The deck is the round floor of a revolving head with four identical stations, a quarter turn apart. Datum: its centre; positions are for the station on +x.

- Centre: a 10 x 26 x 8 angular-contact bearing, top face flush, taking 1.14 kN of screw thrust.
- Two 8 mm guide rods at (16, 16) and (-16, -16), standing on it.
- Per station, two supports on top at y = ±39.55: M6 thread in the sole at x = 81, 4 mm dowels at x = 69 and 93.5.
- Per station, a 30 mm bearing column passing up at (80, -72.55). Its 50 mm flange bears underneath, with three M5 clearance holes on a 40 circle, at 60, 180 and 300 degrees.
- Four posts below, radius 140, at 20 degrees and every quarter turn, with 10 mm spigots 2.5 high and an M6 screw down through each.

Mitre gears link columns and supports, so their relative height matters. A shell of 337 mm bore surrounds the deck. High vacuum; two a year.

Supports stand on the top face and columns hang from the underside, so any error in thickness goes straight into the mesh of the mitre gears. I start from 10 mm 304 plate bought ground to 0.05 mm and leave both faces alone.

The disc is 336 mm across, 0.5 mm clear of the shell all round. All its holes are milled in as few settings as possible, because they place the gears, screw and rods relative to each other.

The bearing sits in a 26 mm seat, 8 mm deep, over a lip 2 mm thick with a 22 mm bore. The thrust shears that lip at 1,140 / (π × 26 × 2) = 7 MPa. The rods get blind seats 6 mm deep, each with a 2.5 mm vent so that no air is trapped in vacuum. Column screws thread into the deck; support screws pass up through it. Post screws are countersunk flush with the top, and shallow recesses below centre the posts.

The part in build123d (millimetres):

```python
"""Deck. The top of the drum; the stations stand on it."""

import math
from build123d import *

SUN_M, SUN_Z, PLANET_Z = 1.5, 96, 48
MITRE_BACK = 24
B7000 = (10, 26, 8)
F6901 = (12, 24, 6, 26.5, 1.5)
FLANGE = F6901[4]
DISC_T = 10
DECK_D = 336
DECK_POST_R = 140
DECK_POST_ANGLE = 20
DECK_POST_SPIGOT = (10, 3)
PIVOT_R = 80
STATION_ANGLES = (-90, 0, 90, 180)
ROD_D = 8
ROD_AT = 16
ROD_SEAT = 6
PLANET_Y = -math.sqrt((SUN_M * (SUN_Z + PLANET_Z) / 2) ** 2 - PIVOT_R**2)
COLUMN_D = 30
COLUMN_PCD = 40
SUPPORT_T = 15
SUPPORT_OUT = -PLANET_Y - MITRE_BACK - FLANGE
SUPPORT_Y = SUPPORT_OUT - SUPPORT_T / 2
SUPPORT_DOWELS = (-11, 13.5)
SUPPORT_SCREW = 1
CLEAR = {2: 2.4, 3: 3.4, 4: 4.5, 5: 5.5, 6: 6.6, 8: 9, 12: 13}
DOWEL_D = 4
LOW, HIGH = (Align.CENTER, Align.CENTER, Align.MIN), (Align.CENTER, Align.CENTER, Align.MAX)


def polar(r, angle, centre=(0, 0)):
    return centre[0] + r * math.cos(math.radians(angle)), centre[1] + r * math.sin(math.radians(angle))


def circle_of(d, count, start=0, centre=(0, 0)):
    return [polar(d / 2, start + 360 * k / count, centre) for k in range(count)]


def square_of(x, y):
    return [(x, y), (-x, y), (-x, -y), (x, -y)]


def turned_by(point, angle, centre=(0, 0)):
    return polar(math.hypot(*point), angle + math.degrees(math.atan2(point[1], point[0])), centre)


def round_the_head(points):
    """Points of one station, at all four."""
    return [turned_by((PIVOT_R + x, y), angle) for angle in STATION_ANGLES for x, y in points]


DECK_POSTS = circle_of(2 * DECK_POST_R, 4, DECK_POST_ANGLE)
RODS = square_of(ROD_AT, ROD_AT)[::2]
COLUMN_SCREWS = circle_of(COLUMN_PCD, 3, 60)


def facing(origin, way, x=None):
    """The plane through origin that looks along way."""
    return Plane(origin, x or ((0, 1, 0) if abs(way[0]) > 0.999 else (1, 0, 0) if abs(way[2]) > 0.999 or abs(way[1]) > 0.999 else (0, 0, 1)), way)


def holes(plane, points, d, depth, lead=0):
    """Holes from the plane inward, with a lead-in chamfer."""
    with Locations(plane), Locations(*points):
        Cylinder(d / 2, depth, align=HIGH, mode=Mode.SUBTRACT)
        if lead:
            Cone(d / 2, d / 2 + lead, lead, align=HIGH, mode=Mode.SUBTRACT)


def countersunk(plane, points, d, depth):
    holes(plane, points, CLEAR[d], depth, (2.24 * d - CLEAR[d]) / 2)


DISC_TOP = Plane.XY.offset(DISC_T)
DISC_UNDER = facing((0, 0, 0), (0, 0, -1))
SUPPORTS = (-SUPPORT_Y, SUPPORT_Y)


def from_below(points):
    return [(x, -y) for x, y in points]


with BuildPart() as deck:
    Cylinder(DECK_D / 2, DISC_T, align=LOW)
    holes(DISC_TOP, [(0, 0)], B7000[1] - 4, DISC_T)
    holes(DISC_TOP, [(0, 0)], B7000[1], B7000[2], 0.5)
    holes(DISC_TOP, RODS, ROD_D, ROD_SEAT, 0.5)
    holes(DISC_TOP, RODS, 2.5, DISC_T)  # vents
    holes(DISC_TOP, round_the_head([(0, PLANET_Y)]), COLUMN_D, DISC_T)
    holes(DISC_TOP, round_the_head([(x, PLANET_Y + y) for x, y in COLUMN_SCREWS]), 5, DISC_T)
    holes(DISC_TOP, round_the_head([(SUPPORT_SCREW, y) for y in SUPPORTS]), CLEAR[6], DISC_T)
    holes(DISC_TOP, round_the_head([(x, y) for y in SUPPORTS for x in SUPPORT_DOWELS]), DOWEL_D, DISC_T)
    countersunk(DISC_TOP, DECK_POSTS, 6, DISC_T)
    holes(DISC_UNDER, from_below(DECK_POSTS), *DECK_POST_SPIGOT)

result = deck.part
```
